The left wing panel of a 2.1 kg aircraft has a foam core, opened into a lattice to save weight. It needs an upper skin that closes the surface and makes the panel stiff in twist together with the lower skin.

Datum: x aft and z up from the root chord's nose, y left from the aircraft's middle, mm. The core's chord is 308 at y 292 and 278 at y 843, where its nose lies 199 aft and 30 up, twisted 2 degrees nose-down. At the root the upper surface is 18 high at a third of the chord. Plywood ribs close the ends: their inner faces are at y 295 and 843, and their edges stand 0.25 proud of the foam. At 80% of the chord a flap hinges on a thin strip let into the foam; the skin covers the strip's front half and must leave the 1.8 gap free.

Worst case: 56 N of lift and 1.8 N m of twist. Sun, rain, gravel. 100 a year.

The skin has to span open triangles of foam, resist gravel and weigh next to nothing. Aramid cloth in epoxy does that: 50 g/m² of cloth in 45 of resin, a layer 0.08 mm thick. A further 30 g/m² of foaming epoxy bonds it to the core and fills the rest of the 0.25 mm, so it ends flush with the ribs. Over 0.13 m² that comes to about 16 g.

The twist is no hard load for it. Spread round a closed section of some 5,500 mm², 1.8 N m gives 0.16 N/mm, or 2 MPa in the cloth.

It is formed as one piece from the nose to 0.9 mm short of the hinge line, so it covers the strip's front half and leaves the gap open. At both ends it stops 0.05 mm short of the ribs. There are no other openings. Paint keeps sunlight off the aramid.

The model, in CadQuery:

```python
"""Left upper wing skin, in its place on the aircraft. Here y runs to the right, so the skin lies at negative y."""

import math
import cadquery as cq

ROOT_Y, ROOT_CHORD = 292, 308               # joint of body and panel
TIP_Y, TIP_X, TIP_CHORD, TIP_RISE = 843, 199, 278, 30
WASHOUT = 2
SECTION = (0.128, 0.182, 0.143, 0.06)       # weights of the upper surface, nose to tail
LAND = 1.55                                 # half the trailing edge, which must fill in the mould
SKIN = 0.25                                 # the painted face lies that far outside the foam
GLUE = 0.1
RIB = 3
HINGE = 0.8
HINGE_GAP = 1.8


def ease(x, a, b):
    t = min(max((x - a) / (b - a), 0), 1)
    return t * t * (3 - 2 * t)


def crowded(count, last):
    """Stations from the nose to last that crowd toward the leading edge."""
    return [last * (1 - math.cos(k * math.pi / 2 / count)) for k in range(count + 1)]


def ordinate(t):
    """Height of the wing's section, in root chords."""
    weight = sum(w * math.comb(3, k) * t ** k * (1 - t) ** (3 - k) for k, w in enumerate(SECTION))
    return math.sqrt(t) * (1 - t) * weight + LAND * ease(t * ROOT_CHORD, 100, 250) / ROOT_CHORD


def chord_at(y):
    return ROOT_CHORD + (TIP_CHORD - ROOT_CHORD) * (y - ROOT_Y) / (TIP_Y - ROOT_Y)


def panel(t, y, over=0.0):
    """The point (x, z) at t of the chord on the foam's upper surface, or so far over it."""
    z = ordinate(t)
    rise = ordinate(t + 1e-4) - z
    length = math.hypot(rise, 1e-4)
    out_x, out_z = -rise / length * over, 1e-4 / length * over
    root_x, root_z = t * ROOT_CHORD + out_x, z * ROOT_CHORD + out_z
    flat_x, flat_z = t * TIP_CHORD + out_x, z * TIP_CHORD + out_z
    c, s = math.cos(math.radians(WASHOUT)), math.sin(math.radians(WASHOUT))
    tip_x = TIP_X + flat_x * c - flat_z * s
    tip_z = TIP_RISE + flat_x * s + flat_z * c
    f = (y - ROOT_Y) / (TIP_Y - ROOT_Y)
    return root_x + (tip_x - root_x) * f, root_z + (tip_z - root_z) * f


# The upper skin also covers the front half of the hinge strip
skin = cq.Workplane("XZ")
for y in (ROOT_Y + RIB + GLUE / 2, TIP_Y - GLUE / 2):
    stations = crowded(24, HINGE - HINGE_GAP / 2 / chord_at(y))
    inner = [panel(t, y) for t in stations]
    outer = [panel(t, y, SKIN) for t in stations]
    parameters = list(range(len(stations)))
    skin = (
        skin.copyWorkplane(cq.Workplane("XZ", origin=(0, -y, 0)))
        .spline(inner, parameters=parameters)
        .lineTo(*outer[-1])
        .spline(outer[::-1], parameters=parameters)
        .close()
    )

result = skin.loft(ruled=True)
```
